The formed lower shell of a delivery robot needs corner pieces that finish its bottom edge and hold it to the deck. This one fits front left and, turned round, rear right. Coordinates: forward, left and up from the floor under the robot's centre, in mm.

- Shell: 2.9 wall, 714 × 504 outline, 60 corner radius, lower edge at height 236; from there up the wall leans in by 1°. Only the four corners hold it.
- Deck: top at 227, edge 235 left; 8.5 holes at 205 and 270 forward, 227 left, for M6.
- Side door: its edge is 162 forward above height 216, 139 below; seam 1.4.
- Door magnet, 10 across: its face is 245.1 left, at 151 forward and height 227. It needs a partner 3 thick.
- Wheel: 200 across and 54 wide, centred 240 forward and 190 left. It can rise by 15, and the front one steers by up to 37°.
- The next trim piece begins 158 left.
- Rain and grit; visible.
- 120 a year.

Skirt, wheel-arch edge, magnet seat and deck mounts in one piece leave no direction in which a mould could open. At 120 a year it is sintered in PA12 and painted.

The skirt turns in by 11 mm between heights 236 and 225. Above it a 3 mm lip stands 12 mm up inside the shell, with 0.3 mm for glue. Two bosses, 14 mm high and joined by a rib, rest on the deck and pass the shell's load into it. Their holes, 8.2 mm wide and 10 deep, take bonded M6 studs that pass through the deck. As the shell's wall stands about 16 mm outside the deck's edge, these studs also keep the bosses from tipping.

A block beside the door has a pocket of 10.2 × 3 mm, which brings its magnet face to face with the door's. The arch edge slopes down beside the door with a 3 mm wall and ends blunt at height 158, as a feather edge would not print soundly.

The part in build123d (millimetres):

```python
"""Mirrored sill, in its place at the front left.

The origin lies on the floor under the robot's centre; x runs to the rear, y to the right and z up.
"""

import functools
import math
from build123d import *

DECK_Z0 = 223
DECK_T = 4
DECK_Z1 = DECK_Z0 + DECK_T
STUD_XS = (205, 270)
STUD_Y = 227
HALF_L = 357
HALF_W = 252
CORNER_R = 60
DRAFT = 1
SEAM = 1.4
GLUE = 0.1
LEAN = math.tan(math.radians(DRAFT))
HOOD_T = 2.9
HOOD_Z0 = 236
HOOD_Z1 = 348
SILL_Z, SILL_BEVEL, SILL_T, SILL_LIP = 225, 11, 3, 12
SILL_TIP_Z = 158  # the arch ends blunt beside the door
ARCH_X0 = 184
ARCH_X1 = 121
ARCH_X2 = 113
ARCH_Z1 = 120
ARCH_Z2 = 88
ARCH_Y = 226
ARCH_BLEND = 4
DOOR_T, DOOR_Y, DOOR_X, DOOR_TAB_X, DOOR_STEP_X, DOOR_SHOULDER, DOOR_TOP, DOOR_STEP_Z = 3.3, 251.5, 162, 92, 139, 328, 353.5, 216
DOOR_MAGNET = (151, 227)
CHIN_Y0 = 158
ADD, CUT, KEEP = Mode.ADD, Mode.SUBTRACT, Mode.INTERSECT
SIDES = (-1, 1)
X, Y, Z = Vector(1, 0, 0), Vector(0, 1, 0), Vector(0, 0, 1)


def block(x0, x1, y0, y1, z0, z1, mode=ADD):
    """A box between two values on each axis."""
    with Locations(((x0 + x1) / 2, (y0 + y1) / 2, (z0 + z1) / 2)):
        Box(abs(x1 - x0), abs(y1 - y0), abs(z1 - z0), mode=mode)


def rods(d, starts, way, mode=ADD):
    """A cylinder of diameter d from each start, as long as the vector way."""
    with Locations(*[Plane(start, z_dir=way).location for start in starts]):
        Cylinder(d / 2, Vector(way).length, align=(Align.CENTER, Align.CENTER, Align.MIN), mode=mode)


def holes(d, starts, way):
    rods(d, starts, way, CUT)


def outline(points, plane=Plane.XY):
    """A sketch through points; a third number rounds that corner."""
    with BuildSketch() as sketch:
        corners = [p[:2] for p in points]
        turn = sum(a[0] * b[1] - b[0] * a[1] for a, b in zip(corners, corners[1:] + corners[:1]))
        Polygon(*(corners if turn > 0 else corners[::-1]), align=None)
        for x, y, r in (p for p in points if len(p) > 2):
            fillet(sketch.vertices().sort_by_distance((x, y, 0))[0], r)
    return plane * sketch.sketch


def mirrored(half):
    """The points of a half outline, and their mirror image in the first coordinate."""
    return [*half, *[(-p[0], *p[1:]) for p in half[::-1] if p[0]]]


def rounded(length, width, r, plane=Plane.XY):
    with BuildSketch() as sketch:
        RectangleRounded(length, width, r)
    return plane * sketch.sketch


def level(z, x=0, y=0):
    return Plane((x, y, z), X, Z)


def along(y, x=0, z=0):
    """A plane for sketches in x and z; it extrudes toward -y."""
    return Plane((x, y, z), X, -Y)


def faceted(centre, facets, wall=0):
    """The body round centre that flat facets bound, each given by two points and a direction in it, less a wall."""
    with BuildPart() as body:
        Box(1600, 1600, 1600)
        for a, b, way in facets:
            normal = (Vector(b) - Vector(a)).cross(Vector(way)).normalized()
            normal *= math.copysign(1, normal.dot(Vector(a) - Vector(centre)))
            split(bisect_by=Plane(Vector(a) - normal * wall, z_dir=normal), keep=Keep.BOTTOM)
    return body.part


def plan(inset, z):
    """The shell's outline, so far inside its widest line."""
    return rounded(2 * (HALF_L - inset), 2 * (HALF_W - inset), CORNER_R - inset, level(z))


def door_outline(gap=0):
    half = [(DOOR_STEP_X, 70), (DOOR_STEP_X, DOOR_STEP_Z, 3.5), (DOOR_X, DOOR_STEP_Z, 3.5), (DOOR_X, DOOR_SHOULDER, 3.5), (DOOR_TAB_X, DOOR_SHOULDER, 3.5), (DOOR_TAB_X, DOOR_TOP, 3.5)]
    with BuildSketch() as shape:
        add(outline(mirrored(half)))
        if gap:
            offset(amount=gap)
    return shape.sketch


def arch_facets():
    """The slopes toward the wheels, with 3 deg of draft."""
    edge = [(ARCH_X0, HOOD_Z0), (ARCH_X1, ARCH_Z1), (ARCH_X2, ARCH_Z2)]
    return [((a * p[0], -HALF_W, p[1]), (a * q[0], -HALF_W, q[1]), (a * 3 * LEAN, 1, 0)) for a in SIDES for p, q in zip(edge, edge[1:])]


DOOR_INSIDE = DOOR_T + GLUE - DOOR_Y


@functools.cache
def sill_ring():
    """The bevel under the chassis shell, with the lip that is bonded inside it."""
    lip = HOOD_T + 0.3
    with BuildPart() as sill:
        loft([plan(SILL_BEVEL, SILL_Z), plan(0, HOOD_Z0)], ruled=True)
        loft([plan(lip, HOOD_Z0), plan(lip + SILL_LIP * LEAN, HOOD_Z0 + SILL_LIP)], ruled=True)
        loft([plan(SILL_BEVEL + 4, SILL_Z), plan(lip + SILL_T, HOOD_Z0 - 2), plan(lip + SILL_T, HOOD_Z0 + SILL_LIP)], ruled=True, mode=CUT)
    return sill.part


def arch_body(wall=0):
    """The flank and the slope beside a door as a solid; with a wall, the room inside them."""
    with BuildPart() as body:
        add(faceted((0, 0, 200), [((0, -HALF_W, 0), (1, -HALF_W, 0), Z), arch_facets()[2]], wall))
        fillet(body.edges().sort_by_distance((ARCH_X1, -HALF_W, ARCH_Z1))[0], ARCH_BLEND - wall)
    return body.part


@functools.cache
def make_sill():
    """The corner at the rear left and the front right, with its wheel arch."""
    with BuildPart() as sill:
        add(arch_body())
        add(arch_body(SILL_T), mode=CUT)
        block(ARCH_X1, ARCH_X0 + 5, -HALF_W, -ARCH_Y, SILL_TIP_Z, HOOD_Z0, KEEP)
        block(ARCH_X0 - 8, ARCH_X0 + 5, -HALF_W + SILL_BEVEL + 2, -ARCH_Y, SILL_Z + 2, HOOD_Z0, CUT)
        add(sill_ring())
        block(0, HALF_L, -HALF_W, -CHIN_Y0, 0, HOOD_Z1, KEEP)
        extrude(along(-ARCH_Y + 5) * door_outline(SEAM), 40, mode=CUT)
        x, z = DOOR_MAGNET
        face = DOOR_INSIDE + 3
        block(x - 9, DOOR_X + 10, face, face + 7, z - 9, z + 8)  # carries the partner of the door's magnet
        holes(10.2, [(x, face, z)], 3 * Y)
        block(STUD_XS[0] - 8, HALF_L - CORNER_R, -HALF_W + 5, -HALF_W + SILL_BEVEL + 2, HOOD_Z0 - 4, DECK_Z1 + 14)  # a rib carries the studs' bosses
        for x in STUD_XS:
            extrude(outline([(x - 8, -HALF_W + SILL_BEVEL + 2), (x + 8, -HALF_W + SILL_BEVEL + 2), (x + 8, 8 - STUD_Y, 7), (x - 8, 8 - STUD_Y, 7)], level(DECK_Z1)), 14)
            holes(8.2, [(x, -STUD_Y, DECK_Z1)], 10 * Z)
    return sill.part


with BuildPart() as sill:
    add(mirror(make_sill(), Plane.YZ, mode=Mode.PRIVATE))

result = sill.part
```
